An upright board splits the upper part of a bathroom cabinet into two bays, between panels 475 mm apart. Depths are from the cabinet's front edge. A sliding door's back passes at 20.5 mm and the cabinet's back panel starts at 226.5 mm. A square-edged strip hangs 70 mm down from the upper panel, from 23 to 38 mm. Both panels carry 34 mm cam bolts at 60 and 188 mm and 6 mm dowels, standing out 20 mm, at 92 and 156 mm, all centred 8 mm from the board's left face. In each bay a shelf puts 25 N on two 5 mm pins at 43 and 205 mm, pushed in 6.5 mm. The pins have three heights, 32 mm apart, the middle one 234.5 mm above the lower panel. 20,000 a year.

Depth comes first: from 23 to 225 mm, so 202 mm, which keeps 2.5 mm from the door and 1.5 mm from the back. The board is 15 mm MDF, varnished. At the upper front corner a notch of 17.5 x 72.5 mm clears the hanging strip by 2.5 mm. That gap also lets the strip's square corner pass the 7 mm radius in the notch.

The six pin holes go right through. One drilling then serves both bays, and two pins end to end use 13 of the 15 mm. Cam bores, 15 mm across and 12.5 mm deep, are all in the left face, 34 mm from the upper and lower ends, so the router does them in one set-up.

CAD program (FreeCAD, mm):

```python
"""Divider. y = 0 is its front edge, 23 mm behind the cabinet's, and z = 0 its lower end.

The _Y and _Z constants count from the cabinet's front edge and from the floor.
"""

import FreeCAD as App
import Part
from FreeCAD import Vector

BOARD = 15
HEIGHT = 1715
MIDDLE_Z = 1140
SHELF_Z = 1387
TOP_Z = 1630
FRAME_TOP = TOP_Z + BOARD
STRIP_H = HEIGHT - FRAME_TOP  # height of the hanging strip, the fascia
FASCIA_Y = 23
BACK_T = 3
BACK_Y = 228
INNER_D = BACK_Y - BACK_T - FASCIA_Y  # depth of divider and small shelves
DIVIDER_H = TOP_Z - MIDDLE_Z - BOARD
NOTCH_PLAY, NOTCH_R = 2.5, 7  # the divider's notch for the fascia
CAM_Y, DOWEL_Y, PITCH = (60, 188), (92, 156), 32  # 32 mm boring grid
CAM_D = 15
CAM_H = 12
CAM_AXIS = 8
CAM_REACH = 34
CAM_BORE = 8
DOWEL_D = 6
DOWEL_L = 30
DOWEL_IN = 10
PIN_D = 5
PIN_EDGE = 20  # from the small shelf's front and rear edges
PIN_Y, PIN_Z = (FASCIA_Y + PIN_EDGE, FASCIA_Y + INNER_D - PIN_EDGE), SHELF_Z + PIN_D / 2


def side_holes(points, d, depth):
    """Holes into the left face, at (y, z) points."""
    return [Part.makeCylinder(d / 2, depth, Vector(-BOARD / 2, y, z), Vector(1, 0, 0)) for y, z in points]


def edge_holes(z, ys, d, depth):
    """Holes into the bottom or top edge; a negative depth goes down."""
    points = [Vector(CAM_AXIS - BOARD / 2, y - FASCIA_Y, z) for y in ys]
    return [Part.makeCylinder(d / 2, abs(depth), p, Vector(0, 0, depth)) for p in points]


notch = Part.makeBox(
    2 * BOARD,
    2 * (BOARD + NOTCH_PLAY),
    2 * (STRIP_H + NOTCH_PLAY),
    Vector(-BOARD, -(BOARD + NOTCH_PLAY), DIVIDER_H - STRIP_H - NOTCH_PLAY),
)
notch = notch.makeFillet(NOTCH_R, [e for e in notch.Edges if e.BoundBox.XLength > BOARD])

divider = Part.makeBox(BOARD, INNER_D, DIVIDER_H, Vector(-BOARD / 2, 0, 0)).cut(notch)

for z, into in ((0, 1), (DIVIDER_H, -1)):
    cams = [(y - FASCIA_Y, z + into * CAM_REACH) for y in CAM_Y]
    divider = (
        divider.cut(side_holes(cams, CAM_D, CAM_H + 0.5))
        .cut(edge_holes(z, CAM_Y, CAM_BORE, into * CAM_REACH))
        .cut(edge_holes(z, DOWEL_Y, DOWEL_D, into * (DOWEL_L - DOWEL_IN + 1)))
    )

pins = [(y - FASCIA_Y, PIN_Z + k * PITCH - MIDDLE_Z - BOARD) for k in (-1, 0, 1) for y in PIN_Y]
divider = divider.cut(side_holes(pins, PIN_D, BOARD))

result = divider
Part.show(result)
```
